Lower half of a folding quadcopter's body; it carries everything else and stands on the floor. Datum: floor, midway between rotors; x forward, y left, z up, mm.

- Top shell: joint at z 47, half plan (−65.6, 0), (−56.6, 25), (23.5, 25), (26.5, 33.5), (81.5, 26.2), (91.5, 0), rounded. 1.7 screws from below at (23.3, ±24.1), (56, ±26.7); pegs (81.2, ±12.2).
- Deck: underside z 43.3; 1.7 screws (−48.8, ±20.4), (39, ±16.7).
- Arm pivots (±38, ±30), 1.7 screws from below: bush seats z 42.5 front, 19.7 rear; rear upper face 27.9. Bushes have 2.2 wide slots toward the centreline. Front landings: 13 N, 100 out.
- Battery: 34.4 wide, from the tail, underside z 19.1; latch hooks' rear faces x −51.2, y ±12 to ±14.1, down to z 17.7.
- Belly panel: x −16 to 36.3, y ±16.3; 1.4 screws (−18.6, ±8.5), (38.6, ±7.2).
- Camera plate: z 50, screws (60, ±20.3), (72.6, 0). The camera's hanger passes down through the nose floor; its leads enter by the keel's open front.
- Nose lenses: one a side, facing 65° from straight ahead, from z 43.2 up across the top shell's joint; lamp boards behind them at (71, ±19.5).
- microSD card: through the right side, x 11.8 to 26.8, below z 14.7.
- 60,000 a year.

The body has to be light and closed outside, yet hold four hinges, a battery and a camera. At 60,000 a year I mould it in ABS with 0.9 mm walls.

The cavity forms the outside from below, so the screw wells and thumb scoop open downward. The front arms sit on open lugs. Each rear arm needs a lug above and below it, and a side slide forms that pocket. The slides hide the rear pivot pilots from both mould halves, so these 1.35 mm holes are drilled afterwards.

A 2 mm rib on each bush seat fits the bush's slot and keeps it from turning. It is 0.6 mm high near the pivot and 1.1 mm further in, where the stop's force arrives. Webs under the seats carry that force into the wall.

Ramped rails guide the battery, and two catches at the tail meet its hooks. Two hollow feet and a cross fin stand below the belly.

CAD program (CadQuery, mm):

```python
"""Lower body."""

import math
import cadquery as cq

WALL = 0.9
THIN = 0.9
DRAFT = 0.7  # degrees
SLOPE = math.tan(math.radians(DRAFT))
BIG = dict(d=1.7, pilot=1.35, clear=1.9, well=3.5, boss=3.7)  # shell screw and its holes
SMALL = dict(d=1.4, pilot=1.1, clear=1.6, well=3.0, boss=3.1)  # belly panel screw and its holes
PIVOT_X, PIVOT_Y = 38, 30
FRONT_Z, REAR_Z = 39.3, 16.5  # undersides of the arms
BELLY = 10
NOSE_FLOOR = 40
SEAM = 47
HULL = [(-65.6, 0, 47), (-56.6, 25, 6), (23.5, 25, 9), (26.5, 33.5, 2), (81.5, 26.2, 12), (91.5, 0, 30)]
KEEL = [  # height, tail corner x, tail bulge, half width at the tail, corner radius, shoulder x, half width of the keel, front x
    (BELLY, -45.5, 0.5, 20.7, 1.6, -24.5, 18, 42.5),
    (11, -48.3, 0.5, 21.6, 1.6, -24, 19, 42.9),
    (12.3, -50, 0.5, 22.8, 1.7, -23.4, 20.3, 43.5),
    (14.5, -51.4, 0.5, 24.6, 2, -22.3, 20.45, 44.4),
    (18.9, -52.6, 0.9, 24.66, 3, -20.2, 20.7, 46.2),
    (28.5, -56.4, 8.9, 24.78, 5.8, -15.8, 21.3, 50.1),
    (35, -56.48, 8.9, 24.86, 5.8, -12.7, 21.7, 52.8),
    (38.3, -56.52, 8.9, 24.9, 5.8, -9.3, 21.9, 54.1),
]
KEEL_TOP = (-4.5, 22, 54.8)  # shoulder x, half width and front x where the keel meets the nose floor
FRONT_LUG = [(25.2, 29, 0), (29, 39.8, 3), (52, 37.5, 5), (53.5, 29, 0)]
REAR_LUG = [(-49.4, 24.2, 0), (-47, 37.6, 1), (-29.8, 37.6, 1.5), (-26.6, 24.2, 0)]
FRONT_PAD = [(25.4, 22.1), (45, 22.1), (53.8, 25.6), (53.8, 29.2), (25.4, 29.2)]  # carries the lug into the keel and the screw bosses
FRONT_POCKET = [(22, 30.3), (30, 27.5), (51.3, 27.5), (51.3, 42), (22, 42)]
REAR_WINDOW = (-45.5, -29)
LUG_T, LUG_TIP = 3.1, 38
LUG_RIBS = [(-48.3, 22), (-28, 18.5)]  # brace the wall behind each rear hinge
NOSE_WINDOW = [(52, 16.5), (66, 16.5, 1), (70, 13, 1)]
NOSE_SLOT = (75, 77, 12.5)
CARD_SLOT = (11.8, 26.8, 19.2, 14.7)  # from x, to x, depth y, top z; takes a microSD card
SCOOP_X, SCOOP_R = -57, 11.3
FOOT_Y, FOOT_BASE, FOOT_SOLE = 14.2, (-42.6, -24, 2.6), (-39.3, -30.8, 1.6)  # from x, to x, half width
FIN_BASE, FIN_SOLE = (38.2, 41, 9), (38.8, 40.4, 5.3)
SEAM_SCREWS = [(23.3, 24.1), (56, 26.7)]
NOSE_PEG = (81.2, 12.2)  # the wells over the camera, where no driver reaches, take pegs of the top shell
DECK_SCREWS = [(-48.8, 20.4), (39, 16.7)]
EYE_ANGLE, EYE_DEPTH = 65, (48.5, 64)  # the way the nose lens faces, and between which distances it lies
EYE = [(44.5, SEAM), (47, 43.2, 4), (66.8, 43.2, 1.5), (67.6, SEAM), (64, 52.2, 6), (45.8, 52, 3)]  # along the nose, height
NOSE_LAMP = (71, 19.5)
PANEL = (-16, 36.3, 16.3)  # from x, to x, half width
PANEL_SCREWS = [(-18.6, 8.5), (38.6, 7.2)]
PANEL_BOSS = 14.2
PACK_HALF = 17.2
PACK_Z = 19.1
BAY_HALF = PACK_HALF + 0.3
RAMP = (1.2, 0.7)  # length and height of the lead-ins on the pack's nose and on the rails
RAILS = (-45, -23, 10.5)
CATCH_X = -51.5
HOOK_Y = (12, 14.4)
DECK_Z = 43.3
ROOT_LOW = 3.3
ROOT_HIGH = 11.3
LUG_GAP, LUG_LEAD = 0.1, (1.4, 0.8)  # the fork's faces are flat, with a lead-in of that length and height
BUSH_Z = ROOT_LOW - LUG_GAP
TONGUE_R = 10
KEY_W, KEY_H, KEY_END = 2, 0.6, 2
KEY_STEP = (1.1, 5.6)  # height, and from which radius: the key stands higher under the tongue
PIVOT_GRIP = 4.4
DAMPER_PLATE_Z = 50
DAMPER_SCREWS = [(60, -20.3), (60, 20.3), (72.6, 0)]


def both(half):
    """A whole plan from its left half."""
    return [(c[0], -c[1], *c[2:]) for c in half] + [c for c in reversed(half) if c[1]]


def rect(x0, x1, y0, y1, r=0):
    return [(x0, y0, r), (x1, y0, r), (x1, y1, r), (x0, y1, r)]


def outline(corners, z=0, inset=0):
    """A closed wire at height z through corners (x, y, radius), moved inward by inset."""
    points = [cq.Vector(c[0], c[1], z) for c in corners]
    hand = math.copysign(1, sum(a.cross(b).z for a, b in zip(points, points[1:] + points[:1])))
    bends = []
    for before, here, after, corner in zip(points[-1:] + points, points, points[1:] + points[:1], corners):
        come, go = (here - before).normalized(), (after - here).normalized()
        half_turn = hand * math.atan2(come.cross(go).z, come.dot(go)) / 2
        inward = cq.Vector(0, 0, hand).cross(come + go).normalized()
        tip = here + inward * (inset / math.cos(half_turn))
        if len(corner) > 2 and corner[2]:
            r = math.copysign(max(corner[2] - math.copysign(1, half_turn) * inset, 0.2), half_turn)
            reach = r * math.tan(half_turn)
            bends.append((tip - come * reach, tip + inward * (r / math.cos(half_turn) - r), tip + go * reach))
        else:
            bends.append((tip,))
    edges = []
    for bend, following in zip(bends, bends[1:] + bends[:1]):
        if len(bend) == 3:
            edges.append(cq.Edge.makeThreePointArc(*bend))
        edges.append(cq.Edge.makeLine(bend[-1], following[0]))
    return cq.Wire.assembleEdges(edges)


def stack(*wires):
    """A ruled loft through outlines."""
    return cq.Solid.makeLoft(list(wires), True)


def slab(corners, z0, z1):
    """An outline extruded straight from z0 to z1."""
    return cq.Solid.extrudeLinear(cq.Face.makeFromWires(outline(corners, z0)), cq.Vector(0, 0, z1 - z0))


def drafted(corners, z0, z1, inset=0):
    """An outline extruded from z0 with draft, so that it narrows toward z1."""
    return stack(outline(corners, z0, inset), outline(corners, z1, inset + SLOPE * abs(z1 - z0)))


def across(profile, y0, y1):
    """A side profile (x, z, radius) extruded from y0 to y1."""
    plane = cq.Plane(origin=(0, y0, 0), xDir=(1, 0, 0), normal=(0, -1, 0))
    face = cq.Face.makeFromWires(outline(profile)).moved(cq.Location(plane))
    return cq.Solid.extrudeLinear(face, cq.Vector(0, y1 - y0, 0))


def block(x0, x1, y0, y1, z0, z1):
    return slab(rect(x0, x1, y0, y1), z0, z1)


def pin(x, y, d, z0, z1):
    return cq.Solid.makeCylinder(d / 2, abs(z1 - z0), cq.Vector(x, y, min(z0, z1)))


def post(x, y, d, tip, root):
    """A drafted round boss or core pin, d across at its tip."""
    height = abs(root - tip)
    return cq.Solid.makeCone(d / 2, d / 2 + SLOPE * height, height, cq.Vector(x, y, tip), cq.Vector(0, 0, root - tip))


def pilot(x, y, screw, floor, mouth):
    """The tapered hole in which a screw forms its thread."""
    return post(x, y, screw["pilot"] - SLOPE * abs(mouth - floor), floor, mouth)


def group(solids):
    """Several solids on one workplane."""
    return cq.Workplane("XY").newObject(solids)


def pair(*solids):
    """Features of the left side together with their twins on the right."""
    return group([s for solid in solids for s in (solid, solid.mirror("XZ"))])


def twins(places):
    return [(x, side * y) for x, y in places for side in (-1, 1)]


def keel_skin(wall=0.0):
    """The lower body's two outer solids, keel and nose deck, or the rooms a wall inside them."""
    def plan(tail, bulge, half, r, shoulder, keel, front):
        return both([(tail - bulge, 0, 16 * half / bulge), (tail, half, r), (shoulder, half), (shoulder + 5, keel), (front, keel, 1.6)])

    shoulder, keel, front = KEEL_TOP
    rise = SLOPE * (SEAM - NOSE_FLOOR - wall)
    wires = [outline(plan(*row[1:]), row[0] + wall * (1, 0.75, 0.45)[min(k, 2)], wall * (0.3, 0.75, 1)[min(k, 2)]) for k, row in enumerate(KEEL)]
    wires.append(outline(both(HULL[:2] + [(shoulder, HULL[1][1]), (shoulder + 5, keel), (front, keel, 1.6)]), NOSE_FLOOR + wall, wall + rise))
    return [stack(*wires), drafted(both(HULL), SEAM + bool(wall), NOSE_FLOOR + wall, wall - SLOPE * bool(wall))]


def eye_window():
    """The outline of the left nose lens, drawn out along the way it faces."""
    return across(EYE, *EYE_DEPTH).rotate(cq.Vector(0, 0, 0), cq.Vector(0, 0, 1), EYE_ANGLE - 90)


def front_opening():
    return stack(outline(rect(40, 44.2, -17.8, 17.8), 11.6), outline(rect(50, 56.7, -19.7, 19.7), NOSE_FLOOR + 2))


def tail_opening():
    return drafted(rect(-70, -50.6, -BAY_HALF, BAY_HALF), SEAM + 1, PACK_Z - 0.2, -SLOPE * (SEAM + 1 - PACK_Z))


def rear_window():
    return block(*REAR_WINDOW, 23, 26, REAR_Z + BUSH_Z, REAR_Z + ROOT_HIGH + LUG_GAP)


def card_slot():
    x0, x1, y, top = CARD_SLOT
    return drafted(rect(x0, x1, -23, -y - 0.06), BELLY - 1, top, -0.1)


def body_wells():
    """The screw wells and the thumb scoop, all open to the underside."""
    wells = [post(x, y, BIG["well"], SEAM - THIN, NOSE_FLOOR - 0.5) for x, y in twins([*SEAM_SCREWS, NOSE_PEG])]
    wells += [post(x, y, BIG["well"] - 0.2, DECK_Z - THIN, BELLY - 1) for x, y in twins(DECK_SCREWS)]
    wells += [pin(x, y, BIG["well"], z - 2.2 - THIN, z + BUSH_Z - THIN) for x, z in ((PIVOT_X, FRONT_Z), (-PIVOT_X, REAR_Z)) for y in (-PIVOT_Y, PIVOT_Y)]
    return group(wells + [post(SCOOP_X, 0, 2 * SCOOP_R, PACK_Z, BELLY - 1)])


def foot(wall=0.0):
    (x0, x1, half), (s0, s1, sole) = FOOT_BASE, FOOT_SOLE
    at = lambda a, b, w: rect(a, b, FOOT_Y - w, FOOT_Y + w, 1.2)
    if wall:
        return stack(outline(at(s0, s1, sole + 0.1), 2, wall), outline(at(x0, x1, half), BELLY + 1.5, wall))
    return stack(outline(at(s0 + 1, s1 - 0.6, sole - 0.3), 0), outline(at(s0 - 0.3, s1 + 0.5, sole), 1), outline(at(x0, x1, half), BELLY + 0.3))


def bush_key(x, seat):
    """The rib on a hinge lug that takes the stop's force from the bush's tongue; its round nose finds the bush's slot and sets it over the screw hole."""
    high, start = KEY_STEP
    plan = lambda end, r: rect(x - KEY_W / 2, x + KEY_W / 2, PIVOT_Y - TONGUE_R, PIVOT_Y - end, r)
    return slab(plan(KEY_END, 0.9), seat - 0.5, seat + KEY_H).fuse(slab(plan(start, 0.3), seat - 0.5, seat + high)).clean()


def rails(x0, x1, y, root):
    """A pair of ribs under the battery, ramped toward the tail."""
    run, rise = RAMP
    ramp = across([(x0 - run, PACK_Z - 2 * rise), (x0 + 2 * run, PACK_Z + rise), (x0 - run, PACK_Z + rise)], y - 1, y + 1)
    return pair(drafted(rect(x0, x1, y - 0.6, y + 0.6), root, PACK_Z).cut(ramp))


def rear_pivot_pilots():
    roof = REAR_Z + ROOT_HIGH + LUG_GAP
    return pair(pin(-PIVOT_X, PIVOT_Y, BIG["pilot"], roof, roof + PIVOT_GRIP))


def make_lower_body():
    front_seat, rear_seat, rear_roof = FRONT_Z + BUSH_Z, REAR_Z + BUSH_Z, REAR_Z + ROOT_HIGH + LUG_GAP
    keel, deck = keel_skin(WALL / 2)
    inside = (  # bosses and ribs, trimmed to the middle of the wall
        cq.Workplane("XY")
        .union(group([post(x, y, BIG["well"] + 2 * THIN, SEAM, NOSE_FLOOR) for x, y in twins([*SEAM_SCREWS, NOSE_PEG])]))
        .union(group([post(x, y, BIG["well"] + 1.6, DECK_Z, BELLY) for x, y in twins(DECK_SCREWS)]))
        .union(pair(drafted(rect(PIVOT_X - 1.8, PIVOT_X + 1.8, DECK_SCREWS[1][1] + 0.8, 23.5), BELLY, front_seat)))  # webs from the front wells to the wall, under the keys
        .union(group([post(x, y, SMALL["boss"] + 0.2, PANEL_BOSS, BELLY) for x, y in twins(PANEL_SCREWS)]))
        .union(post(SCOOP_X, 0, 2 * (SCOOP_R + WALL), PACK_Z - 0.2, BELLY))
        .union(rails(*RAILS, BELLY))
        .union(pair(block(-54, CATCH_X, HOOK_Y[0] - 0.4, HOOK_Y[1] + 0.4, 15, PACK_Z - 0.2)))  # catches for the battery latch
        .union(pair(drafted(rect(-PIVOT_X - 1.6, -PIVOT_X + 1.6, PIVOT_Y - TONGUE_R - 0.3, 26), BELLY, rear_seat)))
        .union(pair(*[drafted(rect(x - 0.9, x + 0.9, y, 26), BELLY, DECK_Z - 1) for x, y in LUG_RIBS]))
        .union(pair(block(NOSE_LAMP[0] - 6, NOSE_LAMP[0] + 6, NOSE_LAMP[1] - THIN, NOSE_LAMP[1], NOSE_FLOOR, NOSE_FLOOR + WALL + 2.9)))
        .intersect(group([keel.fuse(deck)]))
    )

    fin = stack(
        outline(rect(*FIN_SOLE[:2], -FIN_SOLE[2], FIN_SOLE[2], 0.5), 0.6),
        outline(rect(*FIN_BASE[:2], -FIN_BASE[2], FIN_BASE[2], 0.5), BELLY + 0.3),
    )
    body = cq.Workplane("XY").union(group(keel_skin())).union(pair(foot())).union(fin)
    for room in keel_skin(WALL):
        body = body.cut(room)
    body = (
        body.cut(front_opening())
        .union(inside)
        .union(group([post(x, y, BIG["boss"], DAMPER_PLATE_Z, NOSE_FLOOR + WALL / 2) for x, y in DAMPER_SCREWS]))
        .cut(pair(foot(WALL)))
    )

    # Hinge lugs
    lower = [(23.9, REAR_Z - 1.4), (25.6, REAR_Z), (34.5, REAR_Z + 0.1), (LUG_TIP, REAR_Z + 0.9), (LUG_TIP, rear_seat - LUG_LEAD[1]), (LUG_TIP - LUG_LEAD[0], rear_seat), (23.9, rear_seat)]
    upper = [(23.9, rear_roof), (LUG_TIP - LUG_LEAD[0], rear_roof), (LUG_TIP, rear_roof + LUG_LEAD[1]), (LUG_TIP, rear_roof + LUG_T - 0.5), (23.9, rear_roof + LUG_T)]
    plates = [
        across(plate, 20, 55).rotate(cq.Vector(0, 0, 0), cq.Vector(0, 0, 1), 90).intersect(drafted(REAR_LUG, 32, 14, -0.15))
        for plate in (lower, upper)
    ]
    body = (
        body.cut(pair(slab(FRONT_POCKET, front_seat, SEAM + 1)))
        .union(pair(slab(FRONT_LUG, NOSE_FLOOR, front_seat), slab(FRONT_PAD, NOSE_FLOOR + 0.5, front_seat)))
        .cut(pair(rear_window()))
        .union(pair(*plates))
        .union(pair(slab([(-PIVOT_X - 2.1, 24.4), (-PIVOT_X + 2.1, 24.4), (-PIVOT_X + 2, PIVOT_Y + 2, 1.8), (-PIVOT_X - 2, PIVOT_Y + 2, 1.8)], rear_roof + 1, rear_roof + PIVOT_GRIP)))
        .union(pair(bush_key(PIVOT_X, front_seat), bush_key(-PIVOT_X, rear_seat)))
    )

    # Openings
    body = (
        body.cut(tail_opening())
        .cut(card_slot())
        .cut(pair(eye_window()))
        .cut(slab(both(NOSE_WINDOW), NOSE_FLOOR - 1, NOSE_FLOOR + 2))
        .cut(slab(rect(*NOSE_SLOT[:2], -NOSE_SLOT[2], NOSE_SLOT[2], 0.6), NOSE_FLOOR - 1, NOSE_FLOOR + 2))
        .cut(slab(rect(*PANEL[:2], -PANEL[2], PANEL[2], 2), BELLY - 1, BELLY + WALL + 0.01))
    )

    # Screw holes
    return (
        body.cut(body_wells())
        .cut(group([pin(x, y, BIG["clear"], 41, SEAM + 1) for x, y in twins([*SEAM_SCREWS, NOSE_PEG, *DECK_SCREWS])]))
        .cut(pair(pin(PIVOT_X, PIVOT_Y, BIG["clear"], NOSE_FLOOR, front_seat + 1), pin(-PIVOT_X, PIVOT_Y, BIG["clear"], REAR_Z, rear_seat + 1)))
        .cut(rear_pivot_pilots())
        .cut(group([pin(x, y, SMALL["pilot"], BELLY + 0.7, PANEL_BOSS) for x, y in twins(PANEL_SCREWS)]))
        .cut(group([pilot(x, y, BIG, DAMPER_PLATE_Z - 6, DAMPER_PLATE_Z) for x, y in DAMPER_SCREWS]))
    )


result = make_lower_body()
```
